Four electrical units, about 1 kg in all, need a common carrier in a pallet robot's right rear bay. Positions are from the robot's centre, x aft and y right. The carrier lies on chassis bosses with M5 threads at (143, 80), (143, 116), (222, 227) and (178, 300); casting walls lie only 4 mm below it.

Each unit has two ears for M4 screws:
- computer: (186, 62) and (186, 166)
- converter: (149, 197) and (231, 197)
- fuse block: (161, 245) and (219, 245)
- contactor: (159, 277) and (221, 277)

Keep clear of a bearing housing that reaches x = 150.5 from y = 133 to 181, a battery from x = 236 up to y = 142, a strap lug of the battery's tray from x = 214 up to y = 55, a caster collar of 75 mm radius about (316, 220), casting walls up to x = 142 beyond y = 205, and the side wall at y = 314. 1,500 are made a year.

With 4 mm underneath there is no room for nuts and a spanner, so the threads have to be in the tray. That decides the thickness: in 4.76 mm of mild steel an M4 screw gets nearly seven turns. The tray stays flat, laser cut and then drilled and tapped, with zinc against rust.

The outline follows the neighbours. A notch back to x = 154, from y = 128 to 186, passes the bearing housing with 3.5 mm to spare. The aft edge runs at x = 233 beside the battery and steps out to 238 where only the round caster collar is near, 3 mm away. That step gives the converter's outer ear more metal.

Four 5.5 mm holes take the M5 screws into the bosses, and eight M4 threads hold the units. For 1 kg this plate is far stronger than it needs to be.

The part in CadQuery (millimetres):

```python
"""Switchgear tray."""

import cadquery as cq

THICK = 4.76
COMPUTER_AT, CONVERTER_AT, CONTACTOR_AT, FUSE_AT = (186, 114), (190, 197), (190, 277), (190, 245)

CLEAR = {3: 3.4, 4: 4.5, 5: 5.5, 6: 6.6, 8: 9, 10: 11}
SIDE_TRAY_SCREWS = [(143, 80), (143, 116), (222, 227), (178, 300)]
UNIT_EARS = {COMPUTER_AT: [(0, -52), (0, 52)], CONVERTER_AT: [(-41, 0), (41, 0)],
             CONTACTOR_AT: [(-31, 0), (31, 0)], FUSE_AT: [(-29, 0), (29, 0)]}
UNIT_SCREWS = [(at[0] + x, at[1] + y) for at, ears in UNIT_EARS.items() for x, y in ears]
SIDE_TRAY = [(135, 57), (233, 57), (233, 150), (238, 160), (238, 308), (143, 308), (143, 186), (154, 186), (154, 128), (135, 128)]

result = (
    cq.Workplane("XY")
    .polyline(SIDE_TRAY).close()
    .extrude(THICK)
    .edges("|Z").fillet(2)
    .faces(">Z").workplane(origin=(0, 0, 0))
    .pushPoints(SIDE_TRAY_SCREWS).hole(CLEAR[5])
    .faces(">Z").workplane(origin=(0, 0, 0))
    .pushPoints(UNIT_SCREWS).hole(4)
)
```
